Where an encoder cable leaves a die-cast cover, it needs a seal that can be fitted with the cable's connector already on. 50,000 a year.

- Cable: round, 7 mm, its axis 5.25 mm from the cover's open mouth.
- Cover: a U-shaped slot, 9 mm wide, runs from the mouth and ends in a half circle round the cable's axis. It widens by 0.3 mm a side toward the mouth.
- Wall at the slot: from 28.2 to 29.9 mm from the motor's axis.
- A flat gasket closes the mouth when the cover is screwed down.
- A crimped metal flange, 12.6 x 9.6 mm, lies against the seal's inner face, 27.2 mm from the motor's axis, and passes any pull on the cable into it.
- The passage beside it inside is 13 mm wide.
- Oil mist and splashes, IP55, 80 C.

The cable comes with its connector fitted, so the bush waits on the cable and slides into the open slot sideways. It has the slot's own U shape and ends flush with the mouth, where the gasket shuts it in.

The body is 9.2 mm wide in a 9 mm slot, and the hole is 6.8 mm for a 7 mm cable. The 1.2 mm of rubber between them is squeezed to 1.0. The flare lets it start easily and tighten as it goes home.

Inside the wall a lip 1 mm thick overlaps the slot by 1.2 mm a side. A pull on the cable presses it between the metal flange and the cover, which tightens the seal. With its flare the lip is 12 mm wide, inside the 13 mm passage. Outside, a 9.6 mm collar keeps the bush from slipping inward and supports the cable's bend.

It is compression moulded in NBR, for the oil. The collar is only 0.2 mm a side larger than the body, so it strips out of the cavity.

CAD program (CadQuery, mm):

```python
"""Cable bush. Slides into the cover's slot, and is shut in by the gasket."""

import cadquery as cq

FRAME = 60
FLANGE_L = 11.5
FRAME_L = 46.5
BRACKET_L = 4
BRACKET_AT = FLANGE_L + FRAME_L
GASKET_AT = BRACKET_AT + BRACKET_L
GASKET_GAP = 0.75
COVER_AT = GASKET_AT + GASKET_GAP
COVER_WALL = 1.6
CABLE_EXIT_AT, CABLE_D, CABLE_SLOT_W, SLOT_FLARE = 68, 7, 9, 0.3
CABLE_COLLAR_D, CABLE_COLLAR_H = 9.6, 1.2
BUSH_LIP_T = 1
BUSH_SQUEEZE = 0.1  # on each face, outside and in the hole: a sixth of the rubber


def cable_slot(width, z):
    """The U that the encoder cable's bush fills, about the cable; it opens toward +y, at the cover's mouth."""
    mouth = CABLE_EXIT_AT - COVER_AT
    return (
        cq.Workplane("XY", origin=(0, 0, z))
        .moveTo(-width / 2, 0)
        .threePointArc((0, -width / 2), (width / 2, 0))
        .lineTo(width / 2 + SLOT_FLARE, mouth)
        .lineTo(-width / 2 - SLOT_FLARE, mouth)
        .close()
    )


CABLE_LIP_Y = FRAME / 2 - COVER_WALL - 0.2 - BUSH_LIP_T

lip = cable_slot(CABLE_SLOT_W + 2.4, CABLE_LIP_Y).extrude(BUSH_LIP_T)
body = cable_slot(CABLE_SLOT_W + 2 * BUSH_SQUEEZE, CABLE_LIP_Y).extrude(FRAME / 2 - CABLE_LIP_Y)
collar = (
    cq.Workplane("XY", origin=(0, 0, FRAME / 2))
    .circle(CABLE_COLLAR_D / 2)
    .extrude(CABLE_COLLAR_H)
    .faces(">Z")
    .edges()
    .fillet(0.5)
)

bush = (
    lip.union(body)
    .union(collar)
    .faces(">Z")
    .workplane(origin=(0, 0, 0))
    .hole(CABLE_D - 2 * BUSH_SQUEEZE)
)

result = bush
```
